Users bolt their grippers to this flange, the last piece of a six-axis arm. Its outer face follows ISO 9409-1-31.5-4-M5: a 40 h8 pilot, a 20 H7 recess, four M5 threads on a 31.5 circle at 45°, and a 5 H7 pin hole on that circle at 0°.

Behind it, 11 mm from the outer face, is the rim of a steel hub 56 mm across. The hub has a 38 mm spigot 3.7 mm high, six M3 threads on a 47 circle at 0°, 60° and so on, and a 3 mm pin at 30° that stands 4 mm out. To set the axis to zero, a 4 mm thick gauge must enter the flange's edge at the underside, 90° round from the pin hole.

Load: 3 kg with its centre 100 mm out, and a peak torque of 10 N m. Tools are changed often. Indoors. Yearly need: 200.

Frequent tool changes wear threads and pilots, so this is C45 steel, turned, drilled, milled for the zero slot and blackened. Turning suits it because the pilot, the recess and the hub's seat must all share one axis.

The 11 mm of length divides into a 7 mm rim, 56 mm across, and the 4 mm pilot in front of it. The M3 screws go through the rim outside the pilot. Their heads are sunk 3 mm, level with the shoulder, so they do not hold off a tool that seats there.

From behind, a 38 mm recess 4 mm deep takes the hub's spigot. The metal left in front of it gives the M5 screws 7 mm of thread. A 10 mm bore runs through the middle.

The zero slot is 4.02 mm wide, 0.02 mm more than the gauge, and cut 6 mm into the rim. At 28 mm radius, that play is only about 0.04° in all.

CAD program (build123d, mm):

```python
"""Tool flange. z runs outward along J6, the arm's last axis, from the wrist centre: the hub's rim is at z = 105 and the outer face at z = 116.
x points to the pin hole and y to the underside."""

import math
from typing import NamedTuple
from build123d import *

ADD = Mode.ADD
CUT = Mode.SUBTRACT
UP = (0, 0, 1)
FRONT = (-1, 0, 0)
CENTRE = [(0, 0)]
PITCH = {3: 0.5, 4: 0.7, 5: 0.8, 6: 1, 8: 1.25, 10: 1.5, 12: 1.5}
CLEAR = {3: 3.4, 4: 4.5, 5: 5.5, 6: 6.6, 8: 9, 10: 11}
SUNK = {3: 6.5, 4: 8, 5: 9.5}


class Bolts(NamedTuple):
    """Like screws, whose tapped holes open at level along the axis of out; the heads bear grip further out."""
    m: int
    length: int
    grip: float
    out: tuple
    level: float
    spots: list
    wall: float = 0  # of a hole that is tapped through
    head: str = "Screw"

    @property
    def points(self):
        return [point(self.out, self.level, spot) for spot in self.spots]

    @property
    def depth(self):
        return (self.wall or self.length - self.grip) + 2.5 * PITCH[self.m]

    @property
    def drilled(self):
        return self.depth + 2 * PITCH[self.m]

    @property
    def core(self):
        return round(self.m - PITCH[self.m], 1)


def point(way, level, spot):
    """The point at level along the axis of way; spot gives its other two coordinates."""
    values = list(spot)
    values.insert([abs(v) for v in way].index(1), level)
    return Vector(*values)


def circle(pcd, count, start=0.0):
    return [polar(pcd / 2, start + 360 * k / count) for k in range(count)]


def polar(radius, angle):
    return radius * math.cos(math.radians(angle)), radius * math.sin(math.radians(angle))


WRIST = 116
LEAD = 0.5
RECESS = 1.5
GAUGE_THICK = 4
TOOL_FLANGE, TOOL_THICK, TOOL_BORE = 56, 14, 10
HUB_RIM, HUB_BOSS = 3, (38, 7)  # of the hub between the J6 reducer and the tool flange
TOOL_PILOT, TOOL_RECESS, TOOL_DOWEL = (40, 4), (20, 4), 5  # ISO 9409-1-31.5-4-M5
J6_OUTPUT = WRIST - TOOL_THICK
TOOL_BOLTS = Bolts(3, 8, 4, FRONT, -J6_OUTPUT - HUB_RIM, circle(47, 6), HUB_RIM + RECESS)
DISC_BOLTS = Bolts(5, 16, 9.5, FRONT, -WRIST, circle(31.5, 4, 45), TOOL_THICK - HUB_BOSS[1])
TOOL_DOWEL_AT = (31.5 / 2, 0)
SMALL_DOWEL = (3, 8)
HUB_DOWEL_AT = polar(47 / 2, 30)
GAUGE_SLOT, GAUGE_CUTTER = (GAUGE_THICK + 0.02, 6, 7), 3  # width, depth and length of the zero slot under the tool flange, and its cutter's diameter


def across(way, level):
    """The sketch plane at level along the axis of way; its x and y are the other two coordinates."""
    plane = (Plane.YZ, Plane.XZ, Plane.XY)[[abs(v) for v in way].index(1)]
    return Plane(point(way, level, (0, 0)), plane.x_dir, plane.z_dir)


def raised(sketch, way, start, end, mode=ADD, taper=0.0):
    """Extrudes a sketch that lies at start to end; taper narrows it on the way."""
    run = point(way, end - start, (0, 0))
    faces = [face if face.normal_at().dot(run) > 0 else -face for face in sketch.faces()]
    extrude(faces, run.length, taper=taper, mode=mode)


def rounds(way, d, start, end, spots=CENTRE, mode=ADD, taper=0.0):
    with BuildSketch(across(way, start)) as plan:
        with Locations(*spots):
            Circle(d / 2)
    raised(plan.sketch, way, start, end, mode, taper)


def block(way, us, vs, start, end, radius=0.0, mode=ADD, taper=0.0):
    """A prism along the axis of way, over the ranges us and vs of the other two coordinates."""
    with BuildSketch(across(way, start)) as plan:
        with Locations((sum(us) / 2, sum(vs) / 2)):
            Rectangle(abs(us[1] - us[0]), abs(vs[1] - vs[0]))
        if radius:
            fillet(plan.vertices(), radius)
    raised(plan.sketch, way, start, end, mode, taper)


def turned(profile, way=UP, spots=CENTRE, mode=ADD):
    """Revolves a closed profile of (diameter, level) about the axis of way through each spot."""
    with BuildPart(mode=Mode.PRIVATE) as solid:
        section = Face(Wire.make_polygon([point(way, level, (d / 2, 0)) for d, level in profile]))
        revolve(section, Axis((0, 0, 0), way))
    with Locations(*[point(way, 0, spot) for spot in spots]):
        add(solid.part, mode=mode)


def cleared(*sets, sunk=0.0, draft=0.0):
    """Clearance holes through the grip of these screws, and counterbores over it."""
    for bolts in sets:
        seat = bolts.level + sum(bolts.out) * bolts.grip
        rounds(bolts.out, CLEAR[bolts.m], bolts.level, seat, bolts.spots, CUT, -draft)
        if sunk:
            rounds(bolts.out, SUNK[bolts.m], seat, seat + sum(bolts.out) * sunk, bolts.spots, CUT, -draft)


def chamfered(profile, size=LEAD):
    """A closed profile of (diameter, level) with its marked corners, (diameter, level, True), broken."""
    out = []
    for k, (d, level, *marked) in enumerate(profile):
        if not marked:
            out.append((d, level))
            continue
        for other in (profile[k - 1], profile[(k + 1) % len(profile)]):
            step = Vector((other[0] - d) / 2, other[1] - level).normalized() * size
            out.append((d + 2 * step.X, level + step.Y))
    return out


def turning(outer, inner):
    turned(chamfered([*outer, *inner[::-1]]))


def gauge_slot(d, end):
    """A zero slot of J6, in the underside of a rim."""
    width, depth, length = GAUGE_SLOT
    block(UP, (-width / 2, width / 2), (d / 2 - depth, d / 2 + depth), end - length, end, GAUGE_CUTTER / 2, CUT)


FLANGE_BACK, FLANGE_FLOOR, FLANGE_SHOULDER = J6_OUTPUT + HUB_RIM, J6_OUTPUT + HUB_BOSS[1], WRIST - TOOL_PILOT[1]
FLANGE_OUTER = [(TOOL_FLANGE, FLANGE_BACK, True), (TOOL_FLANGE, FLANGE_SHOULDER, True), (TOOL_PILOT[0] - 0.02, FLANGE_SHOULDER), (TOOL_PILOT[0] - 0.02, WRIST, True)]
FLANGE_INNER = [(HUB_BOSS[0], FLANGE_BACK, True), (HUB_BOSS[0], FLANGE_FLOOR), (TOOL_BORE, FLANGE_FLOOR), (TOOL_BORE, WRIST - TOOL_RECESS[1]),
                (TOOL_RECESS[0], WRIST - TOOL_RECESS[1]), (TOOL_RECESS[0], WRIST, True)]


def along_j6(bolts):
    return bolts._replace(out=UP, level=-bolts.level)


with BuildPart() as part:
    turning(FLANGE_OUTER, FLANGE_INNER)
    cleared(along_j6(TOOL_BOLTS), sunk=3)
    rounds(UP, DISC_BOLTS.m, FLANGE_FLOOR, WRIST, DISC_BOLTS.spots, CUT)
    rounds(UP, TOOL_DOWEL + 0.01, FLANGE_FLOOR, WRIST, [TOOL_DOWEL_AT], CUT)  # H7
    rounds(UP, SMALL_DOWEL[0] + 0.02, FLANGE_BACK, FLANGE_SHOULDER, [HUB_DOWEL_AT], CUT)
    gauge_slot(TOOL_FLANGE, FLANGE_SHOULDER)

result = part.part
```
